A survey drone's removable port wing panel needs its lower skin, bonded to a foam core and facing sun, dust and the occasional stone. Measured outboard from the panel's root, it reaches from a root plate that ends at 8 mm to a tip that starts at 920 mm. The chord is 240 mm at the root, 205 at 300, 163 at 600, 132 at 780 and 98 at 920, on a smooth curve; the trailing edge is straight, 168 mm behind the spar at the root and swept forward 6.5°. An aileron 376 mm long hinges on a line parallel to that edge and 42 mm ahead of it, starting at 380 mm. A 62 × 40 mm servo hatch, square to the hinge line, is centred at 398 mm, 41 mm behind the spar. The whole panel lifts 142 N at worst. Yearly need: 40.

The leading edge curves in plan while the section shrinks, so the surface bends both ways at the nose and flat sheet can't be rolled to it. Vacuum forming over one tool does it, and such a tool suits 40 a year. ASA keeps its strength in sunlight and takes paint.

Air load is mild: 142 N over 0.167 m² is 850 Pa, and foam backs the skin nearly everywhere. A thickness of 0.8 mm is enough, since spars carry the bending.

The skin is split from its upper partner along the chord line, so it draws off the tool without an undercut.

The openings are routed after forming. The aileron's cut-out starts 4.5 mm ahead of the hinge line, for its round nose, and leaves 0.6 mm at each end. The hatch has a 0.3 mm seam.

The part in build123d (millimetres):

```python
"""Port outer bottom skin."""

import math
from bisect import bisect
from functools import cache
from types import SimpleNamespace as Sizes
from build123d import *

BOND = 0.15  # glue line
SEAM = 0.3  # gap round hatches
TRIM = 0.1  # formed shells are trimmed this much short of what they butt against
WING_Z, CHORD, TRAILING_Y = 280, 240, 168
INCIDENCE, CROWN, FLAT_FROM = 2, 0.235, 0.22  # the chord's slope, the fullness of the top, where the flat begins
SKIN = 0.8
BREAK_X = 600
DIHEDRAL = 4.5
TRAILING_SWEEP = 6.5
PLANFORM = ((0, CHORD), (300, 205), (600, 163), (780, 132), (920, 98))  # chord along the outer panel
ROOT_PLATE, PANEL_END = 8, PLANFORM[-1][0]
BOOM_X = 495
BOOM_Z = 260
TAIL_Y, TAIL_SLOPE, TAIL_SWEEP = 755, 35, 11
TAIL_CHORD = 140
TAIL_THICK = 15.2
TAIL_SKIN = 0.65
SURFACE_LENGTH = 376
SURFACE_GAP = 0.6
COVE = 4.5
AILERON = Sizes(start=380, chord=42, nose=6, edge=SKIN, edge_z=SKIN - 6, horn=40, reach=46, floor=SKIN - 6, rise=22, fall=28,
                block=((-8, -5.05), (24, -5.05), (24, -0.6), (-8, 5.9)), web=(-5.05, 7.2, 6.1))
RUDDERVATOR = Sizes(start=-462, chord=38, nose=5.2, edge=TAIL_SKIN, edge_z=0, horn=SURFACE_LENGTH / 2, reach=54, floor=TAIL_SKIN - TAIL_THICK / 2,
                    rise=28, fall=20, block=((-8, -5.45), (24, -1.55), (24, 1.55), (-8, 5.45)), web=(-5.5, 5.5, 5.5))
SERVO_HATCH = Sizes(size=(62, 40), screws=(53, 28), window=(46, 34), ledge=2, centre=(-17, 7))
X, Y, Z = Vector(1, 0, 0), Vector(0, 1, 0), Vector(0, 0, 1)
CUT = Mode.SUBTRACT
FAR = 400


def sin(angle):
    return math.sin(math.radians(angle))


def cos(angle):
    return math.cos(math.radians(angle))


def tan(angle):
    return math.tan(math.radians(angle))


def patch(x0, x1, y0, y1, radius=0, mode=Mode.ADD):
    with Locations(((x0 + x1) / 2, (y0 + y1) / 2)):
        if radius:
            RectangleRounded(x1 - x0, y1 - y0, radius, mode=mode)
        else:
            Rectangle(x1 - x0, y1 - y0, mode=mode)


@cache
def blend(rows, at):
    """The row at a station, on smooth curves through the rows that never overshoot them."""
    k = min(max(bisect([r[0] for r in rows], at) - 1, 0), len(rows) - 2)
    rates = [[(v - u) / (b[0] - a[0]) for u, v in zip(a, b)] for a, b in zip(rows, rows[1:])]
    slopes = [rates[0], *([2 * p * q / (p + q) if p * q > 0 else 0 for p, q in zip(a, b)] for a, b in zip(rates, rates[1:])), rates[-1]]
    h = rows[k + 1][0] - rows[k][0]
    t = (at - rows[k][0]) / h
    return [(1 + 2 * t) * (1 - t) ** 2 * a + t * (1 - t) ** 2 * h * p + t * t * (3 - 2 * t) * b + t * t * (t - 1) * h * q
            for a, b, p, q in zip(rows[k], rows[k + 1], slopes[k], slopes[k + 1])]


def stations(start, end, step):
    count = max(round((end - start) / step), 2)
    return [start + (end - start) * k / count for k in range(count + 1)]


def trim_rim(side, parting=Plane.XY):
    split(bisect_by=parting.offset(side * TRIM), keep=Keep.TOP if side > 0 else Keep.BOTTOM)


def wing_edges(x, chord, trailing, side, inset, short=0):
    """The upper (1) or lower (-1) line of the wing's section from nose to tail, inset from the outside, ending short of the trailing edge."""
    core = chord - 2 * SKIN
    depth = min(core, CHORD + (core - CHORD) / 2)  # a core longer than CHORD, which this panel never has, would grow less in depth than in length

    def inside(u):
        rise = tan(INCIDENCE) * (1 - u)
        bulge = CROWN * math.sqrt(u) * (1 - u) * (1 + u / 10) if side > 0 else -rise * math.sqrt(1 - max(1 - u / FLAT_FROM, 0) ** 3)
        return Vector(x, trailing - SKIN - (1 - u) * core, SKIN + (rise + bulge) * depth)

    def point(u):
        out = X.cross(inside(u + 1e-6) - inside(u)).normalized() * side if u else Vector(0, -cos(INCIDENCE), sin(INCIDENCE))
        return inside(u) + out * (SKIN - inset)

    end = 1 - short / core
    last, count = (end, 14) if side > 0 else (FLAT_FROM, 10)
    curve = Edge.make_spline([point(last * (k / count) ** 2) for k in range(count + 1)], parameters=list(range(count + 1)))
    return [curve] if side > 0 else [curve, Edge.make_line(curve @ 1, point(end))]


def skin_section(x, chord, trailing, side):
    outer, inner = (wing_edges(x, chord, trailing, side, inset) for inset in (0, SKIN))
    end = inner[-1] @ 1
    rim = [outer[-1] @ 1, end + Vector(0, SKIN, side * SKIN), end + Y * SKIN, end]
    return Wire([*outer, *(Edge.make_line(a, b) for a, b in zip(rim, rim[1:])), *inner, Edge.make_line(inner[0] @ 0, outer[0] @ 0)])


def chord_plane(sweep=0):
    """Where the top and the bottom skin meet."""
    return Plane((0, TRAILING_Y - SKIN, SKIN), z_dir=(tan(sweep) * tan(INCIDENCE), tan(INCIDENCE), 1))


def panel(s):
    """Station, chord and trailing edge on the outer panel."""
    return s, blend(PLANFORM, s)[1], TRAILING_Y - s * tan(TRAILING_SWEEP)


def tail_point(x, y=0):
    return Vector(x, y / cos(TAIL_SWEEP) - x * tan(TAIL_SWEEP), 0)


AILERON.hinge = Pos(AILERON.start, panel(AILERON.start)[2] - AILERON.chord / cos(TRAILING_SWEEP), AILERON.nose) * Rot(0, 0, -TRAILING_SWEEP)
RUDDERVATOR.hinge = Pos(tail_point(RUDDERVATOR.start, TAIL_CHORD * cos(TAIL_SWEEP) - RUDDERVATOR.chord)) * Rot(0, 0, -TAIL_SWEEP)
AILERON.hand, RUDDERVATOR.hand = 1, -1  # each servo's lead points toward its boom


def servo_hatch_place(surface):
    x, y = SERVO_HATCH.centre
    return surface.hinge * Pos(surface.horn + surface.hand * x, y - surface.reach, surface.floor)


def surface_cutout(surface):
    with BuildSketch() as cutout:
        patch(-SURFACE_GAP, SURFACE_LENGTH + SURFACE_GAP, -COVE, surface.chord + 8, 1.6)
    return surface.hinge * cutout.sketch


def hatch_cutout(hatch, place):
    with BuildSketch() as cutout:
        RectangleRounded(hatch.size[0] + 2 * SEAM, hatch.size[1] + 2 * SEAM, 4 + SEAM)
    return place * cutout.sketch


def rout(openings):
    extrude(openings, FAR, dir=Z, both=True, mode=CUT)


def outer_openings(side):
    return [surface_cutout(AILERON)] + [hatch_cutout(SERVO_HATCH, servo_hatch_place(AILERON))] * (side < 0)


@cache
def outer_skin(side):
    with BuildPart() as skin:
        add(Solid.make_loft([skin_section(*panel(s), side) for s in stations(ROOT_PLATE + BOND, PANEL_END - BOND, 76)]))
        trim_rim(side, chord_plane(TRAILING_SWEEP))
        for opening in outer_openings(side):
            rout(opening)
    return skin.part


WING_AT = Pos(0, 0, WING_Z)
BOOM_AT = Pos(BOOM_X, 0, BOOM_Z)
BREAK_AT = WING_AT * Pos(BREAK_X, 0, 0)
OUTER_AT = BREAK_AT * Rot(0, -DIHEDRAL, 0)
TAIL_AT = BOOM_AT * Pos(0, TAIL_Y, 0) * Rot(0, TAIL_SLOPE, 0)
AILERON.panel, RUDDERVATOR.panel = OUTER_AT, TAIL_AT
AILERON.name, RUDDERVATOR.name = "aileron", "ruddervator"

result = outer_skin(-1)
```
